A drone's battery pack slides into a tunnel from the tail. This is the pack's lower case; a flat lid, 1.1 thick, is welded on at z 25.7. Coordinates in mm: x from the midline, y forward, z up from the ground.

- Tunnel: 31.2 wide, floor at z 14.7, roof at z 27, 45° fills taking 2.1 off both lower corners, mouth at y −62. Two ribs at x ±12.6 stop the pack at y 35.
- Holds a cell 28 x 66 x 9, its long edges rounded by 2, centred at y −6.5, and a charge board 28.2 x 12.4 x 1 at y −47.3 with its underside at z 21.7.
- A USB socket, 7.5 wide, faces +x at y −47.3. A battery socket, 16 wide, faces forward from z 19.7 up.
- The tunnel floor is 1.2 thick. Its window spans x ±9.5 from y −56.1 to −45.1, and a way 12.8 wide runs from it out through the tail.
- One finger must release the pack and draw it out, for hundreds of swaps.
- An upside-down pack must not enter.
- Quantity: 100,000 a year.

Release and case are one ABS moulding, with 1.1 mm walls. A slit frees a tongue in the floor, 17 mm wide and 15.6 mm long. A catch on each side of it drops into the window. To come free the catches rise 1.0 mm over the whole of their flat undersides, which are 1 mm long and begin 14.6 mm from the tongue's root. This strains the tongue by 1.5 x 1.1 x 1.0/14.6² = 0.8% and takes about 4 N. ABS bears little more than 1% in repeated use, and flats of 3 mm, which begin 12.6 mm from the root, would strain it by 1.5 x 1.1 x 1.0/12.6² = 1.0% and take about 6 N. The corners of the slit's ends are rounded by 0.4 mm, because cracks start at square ones.

Between the catches are ribs for the fingertip. Behind them a lip, 12 mm wide, hangs 4.3 mm below the floor, so the same finger pulls the pack out along the open way.

Both lower edges are bevelled by 2.1 mm to pass the tunnel's fills; the square upper edges would not pass them. The nose is sloped underneath to find the mouth.

Inside, cross ribs at each side hold the cell and the charge board lengthwise, and lower ledges carry the board. Both socket openings run up to the rim, so the tool needs no slides.

The part in CadQuery (millimetres):

```python
"""Battery tray."""

from math import cos, radians, sin
import cadquery as cq

RIB = 1.0
FINE_DRAFT = 0.7
PLAY = 0.2
BLEND = 0.4
TAIL = -62
BOTTOM = 13.5  # underside of the tunnel's floor
PACK_HALF, PACK_BOTTOM, PACK_RIM, PACK_FRONT, PACK_WALL = 15.4, 14.8, 25.7, 35, 1.1
KEY, PACK_LEAD_IN = 2.1, 30  # both lower edges of the pack are bevelled by KEY and the tunnel's corners filled, so that it enters one way up only
CELL_L = 66
CELL_Y = -6.5
LATCH_ROOT = -40
LATCH_CATCH = -55.6
LATCH_W = 17
LATCH_PAD = 9
GRIP_W, LIP_Y, LIP_T, LIP_BOTTOM = 12, -59.6, 1.8, 10.5
PLUG_W = 16
PLUG_Z = 19.7
CHARGER_L = 12.4
CHARGER_Y = -47.3
CHARGER_Z = 21.7
USB_W = 7.5
BOARD_T = 1
CHARGER_TOP = CHARGER_Z + BOARD_T


def polar(r, angle):
    return (r * cos(radians(angle)), r * sin(radians(angle)))


def pad(sketch, start, end, draft):
    return cq.Workplane("XY", origin=(0, 0, start)).placeSketch(sketch).extrude(end - start, taper=draft)


def oblong(x0, x1, y0, y1, r=0):
    outline = cq.Sketch().push([((x0 + x1) / 2, (y0 + y1) / 2)]).rect(abs(x1 - x0), abs(y1 - y0)).reset()
    if r:
        outline = outline.vertices().fillet(r).reset()
    return outline


def trim(body, plane, grow):
    """Takes off all that lies beyond the plane, moved outward by grow."""
    return body.cut(cq.Workplane(plane).workplane(offset=grow).rect(200, 200).extrude(50))


def bevel_pack(body, grow):
    """Takes the two lower edges off the pack, its room or its tunnel."""
    for side in (1, -1):
        body = trim(body, cq.Plane((side * (PACK_HALF - KEY), 0, PACK_BOTTOM), (0, 1, 0), (side, 0, -1)), grow)
    return body


def pack_outline(inset):
    half, back, front = PACK_HALF - inset, TAIL + 0.3 + inset, PACK_FRONT - inset
    return (
        cq.Sketch()
        .arc((-half, back + 2.7), (0, back), (half, back + 2.7))
        .segment((half, front))
        .segment((-half, front))
        .close()
        .assemble()
        .vertices()
        .fillet(1.6 - inset / 2)
        .reset()
    )


def socket_notches():
    """For the battery socket in the nose and the charge socket in the right side."""
    plug = pad(oblong(-PLUG_W / 2 - 0.15, PLUG_W / 2 + 0.15, PACK_FRONT - 2, PACK_FRONT + 1), PACK_RIM + 1, PLUG_Z, FINE_DRAFT)
    usb = pad(oblong(PACK_HALF - 1.5, PACK_HALF + 1, CHARGER_Y - USB_W / 2 - 0.3, CHARGER_Y + USB_W / 2 + 0.3), PACK_RIM + 1, CHARGER_TOP - PLAY, FINE_DRAFT)
    return plug.union(usb)


def lead_in_plane(length, z):
    """The slope under the pack's nose."""
    across, up = polar(1, 90 - PACK_LEAD_IN)
    return cq.Plane((0, PACK_FRONT - length, z), (1, 0, 0), (0, across, -up))


def make_battery_tray():
    floor, nose = PACK_BOTTOM + PACK_WALL, lead_in_plane(2, PACK_BOTTOM)

    room = pad(pack_outline(PACK_WALL), PACK_RIM, floor, FINE_DRAFT).faces("<Z").edges().fillet(BLEND)
    room = trim(bevel_pack(room, -RIB), nose, -RIB)
    stops = [(CELL_Y + CELL_L / 2 + 0.8, floor + 5), (CELL_Y - CELL_L / 2 - 0.8, CHARGER_TOP), (CHARGER_Y - CHARGER_L / 2 - 0.8, CHARGER_TOP)]
    ledges = [(CHARGER_Y + end * (CHARGER_L / 2 - 1.9), CHARGER_Z) for end in (1, -1)]
    for y, top in stops + ledges:  # the cell and the charge board lie between the stops, the board on the ledges
        for side in (1, -1):
            room = room.cut(pad(oblong(side * (LATCH_W / 2 + 2), side * PACK_HALF, y - 0.7, y + 0.7), floor, top, FINE_DRAFT))

    tray = pad(pack_outline(0), PACK_RIM, PACK_BOTTOM, FINE_DRAFT)
    tray = trim(bevel_pack(tray, 0), nose, 0)
    tray = tray.cut(room).cut(socket_notches())

    # slit round the latch
    slit = (
        pad(oblong(-LATCH_W / 2 - 0.9, LATCH_W / 2 + 0.9, LATCH_CATCH - 0.9, LATCH_ROOT), PACK_BOTTOM, floor, 0)
        .cut(pad(oblong(-LATCH_W / 2, LATCH_W / 2, LATCH_CATCH, LATCH_ROOT), PACK_BOTTOM, floor, 0))
        .edges("|Z and >Y")
        .fillet(BLEND)  # cracks would start at square ends
    )
    tray = tray.cut(slit)

    for x in (GRIP_W / 2, -LATCH_W / 2):  # a catch on each side: square behind, a ramp in front
        tray = tray.union(
            cq.Workplane("YZ", origin=(x, 0, 0))
            .polyline([(LATCH_CATCH, PACK_BOTTOM), (LATCH_CATCH, BOTTOM + 0.2), (LATCH_CATCH + 1, BOTTOM + 0.2), (LATCH_CATCH + LATCH_PAD, PACK_BOTTOM)])
            .close()
            .extrude((LATCH_W - GRIP_W) / 2)
        )
    for y in range(0, LATCH_PAD - 1, 2):  # ribs for the fingertip between them
        tray = tray.union(pad(oblong(-GRIP_W / 2, GRIP_W / 2, LATCH_CATCH + y, LATCH_CATCH + y + RIB), PACK_BOTTOM, BOTTOM + 0.2, 0))

    # the same fingertip draws the pack out by this lip
    lip = pad(oblong(-GRIP_W / 2, GRIP_W / 2, LIP_Y - LIP_T / 2, LIP_Y + LIP_T / 2, 0.7), PACK_BOTTOM, LIP_BOTTOM, 2)
    return tray.union(lip.faces("<Z").edges().fillet(BLEND))


result = make_battery_tray()
```
